This case hangs under a steered drive wheel's slewing gear and turns with it. It holds a greased spur stage and carries the wheel's gearbox. Datum: the steering axis, at the case's top face; x points to the second axis, 67.5 mm away.

- Above: a gear disc, 172 mm across, with a 46 mm spigot 7 mm long. Eight M5 screws come up from below on a 148 mm circle, at 54° to 306° from x in 36° steps.
- Inside: a pinion 30 mm across on the steering axis, down to 25 mm deep; on the second axis a gear 111 mm across, from 8 to 24 mm deep.
- Below, at 40 mm: the wheel gearbox on the second axis, with a 50 mm pilot and M6 screws at ±22, ±46.
- A thin lid closes what the disc leaves open.

Stay within 138 mm of the steering axis. The wheel brings 2 kN upwards and 1.6 kN of traction, 156 mm below the case. Make 400 a year.

The gears run well only if the two axes keep their 67.5 mm, so both seats, 46 and 50 mm, are bored in one set-up. At 400 a year I mill the case from 6061-T6 plate and need no casting tool.

The outline is two arcs joined by tangents: 84 mm radius round the steering axis, for the screw circle, and 65 mm round the second. It reaches 132.5 mm. A 115 mm pocket gives the large gear 2 mm all round and opens into the pinion's bore, where the two mesh. Its wall is 7.5 mm, wide enough for three M3 lid threads.

The floor is 14 mm thick, so M6 screws can have 12 mm of thread in aluminium. Traction tips the gearbox with 1,600 × 0.156 = 250 N m. Over about 100 mm, that is 1.2 kN on each of two screws. The eight M5 screws pass right through the case.

CAD program (build123d, mm):

```python
"""Gear case. Its underside lies on z = 0, and the brief's datum, the top face, at z = 40."""

import math
from build123d import *

CLEAR = {3: 3.4, 4: 4.5, 5: 5.5, 6: 6.6, 8: 9, 10: 11, 12: 13.5}  # clearance holes, ISO 273 medium
PITCH = {3: 0.5, 4: 0.7, 5: 0.8, 6: 1, 8: 1.25, 10: 1.5, 12: 1.75, 16: 2}
CUT = Mode.SUBTRACT
UP = (0, 0, 1)
AFT = (0, 1, 0)
RIGHT = (1, 0, 0)
SIDES = (-1, 1)
SPUR_M = 1.5
SPUR_PINION = 18
SPUR_GEAR = 72
SPUR_X = SPUR_M * (SPUR_PINION + SPUR_GEAR) / 2
CASE_FLOOR = 14
CASE_H = 40
CASE_R = 84
CASE_NOSE_R = 65
POCKET_R = 57.5
SPIGOT_D = 46
BEVEL_PILOT = 50
BEVEL_BOLT = (22, 46)
SLEW_PCD = (97, 148)


def four(x, y, cx=0, cy=0):
    return [(cx + i * x, cy + j * y) for j in SIDES for i in SIDES]


def polar(r, degrees, cx=0, cy=0):
    return (cx + r * math.cos(math.radians(degrees)), cy + r * math.sin(math.radians(degrees)))


def circle_of(pcd, count, start=0, cx=0, cy=0):
    return [polar(pcd / 2, start + 360 * k / count, cx, cy) for k in range(count)]


def facing(point, way):
    """A place whose z axis points that way."""
    return Plane(point, x_dir=AFT if abs(way[0]) == 1 else RIGHT, z_dir=way).location


def outline(*corners):
    """The face inside the corners (x, y) or (x, y, radius)."""
    points, ends, edges = [Vector(*c[:2]) for c in corners], [], []
    for k, (p, c) in enumerate(zip(points, corners)):
        if len(c) == 2:
            ends.append([p])
            continue
        a, b = (points[k - 1] - p).normalized(), (points[(k + 1) % len(points)] - p).normalized()
        half = math.acos(a.dot(b)) / 2
        ends.append([p + a * (c[2] / math.tan(half)), p + (a + b).normalized() * (c[2] / math.sin(half) - c[2]), p + b * (c[2] / math.tan(half))])
    for here, ahead in zip(ends, ends[1:] + ends[:1]):
        if len(here) == 3:
            edges.append(Edge.make_three_point_arc(*here))
        if (ahead[0] - here[-1]).length > 1e-6:
            edges.append(Edge.make_line(here[-1], ahead[0]))
    face = Face(Wire(edges))
    return face if face.normal_at().Z > 0 else -face


def half_section(profile):
    """(radius, z) round a turned profile that is given as (diameter, z) or (diameter, z, chamfer)."""
    points, out = [Vector(c[0] / 2, c[1]) for c in profile], []
    for k, (p, c) in enumerate(zip(points, profile)):
        near = [p] if len(c) == 2 else [p + (points[n] - p).normalized() * c[2] for n in (k - 1, (k + 1) % len(points))]
        out += [(q.X, q.Y) for q in near]
    return out


def turned(profile):
    return Solid.revolve(Plane.XZ * outline(*half_section(profile)), 360, Axis.Z)


def drilled(d, depth, mouths, way=UP, sink=0, point=False):
    """Holes that are entered from the side that way points to; sink is the diameter of a 90 degree countersink."""
    mouth = [(sink, 0), (d, (d - sink) / 2)] if sink else [(d, 0)]
    with Locations(*[facing(p, way) for p in mouths]):
        add(turned([(0, 0), *mouth, (d, -depth), (0, -depth - 0.3 * d * point)]), mode=CUT)


def blind(d, thread):
    """The bottom of a blind tapped hole, as part of a turned profile that is entered from z = 0 upwards."""
    core, deep = d - PITCH[d], thread + 3 * PITCH[d]
    return [(0, deep + 0.3 * core), (core, deep), (core, thread), (d, thread)]


def tapped(d, thread, mouths, way=UP):
    with Locations(*[facing(p, tuple(-v for v in way)) for p in mouths]):
        add(turned([*blind(d, thread), (d, 0), (0, 0)]), mode=CUT)


SLEW_HOLES = [circle_of(pcd, 10, start) for pcd, start in zip(SLEW_PCD, (45, 18))]
CASE_SCREWS = SLEW_HOLES[1][1:9]
LID_SCREWS, LID_SCREW_DEEP = [polar((POCKET_R + CASE_NOSE_R) / 2, a, SPUR_X) for a in (-65, 0, 65)], 8
BEVEL_SCREWS = four(*BEVEL_BOLT, SPUR_X)


def case_outline():
    lean = math.degrees(math.acos((CASE_R - CASE_NOSE_R) / SPUR_X))
    big, small = [polar(CASE_R, a) for a in (lean, 180, -lean)], [polar(CASE_NOSE_R, a, SPUR_X) for a in (-lean, 0, lean)]
    return Face(Wire([Edge.make_three_point_arc(*big), Edge.make_line(big[-1], small[0]), Edge.make_three_point_arc(*small), Edge.make_line(small[-1], big[0])]))


with BuildPart() as part:
    extrude(case_outline(), amount=CASE_H, dir=UP)
    drilled(2 * POCKET_R, CASE_H - CASE_FLOOR, [(SPUR_X, 0, CASE_H)])
    drilled(SPIGOT_D, CASE_H - CASE_FLOOR, [(0, 0, CASE_H)])
    drilled(BEVEL_PILOT, CASE_FLOOR, [(SPUR_X, 0, CASE_FLOOR)])
    drilled(6, CASE_FLOOR, [(*p, CASE_FLOOR) for p in BEVEL_SCREWS])
    drilled(CLEAR[5], CASE_H, [(*p, CASE_H) for p in CASE_SCREWS])
    tapped(3, LID_SCREW_DEEP, [(*p, CASE_H) for p in LID_SCREWS])

result = part.part
```
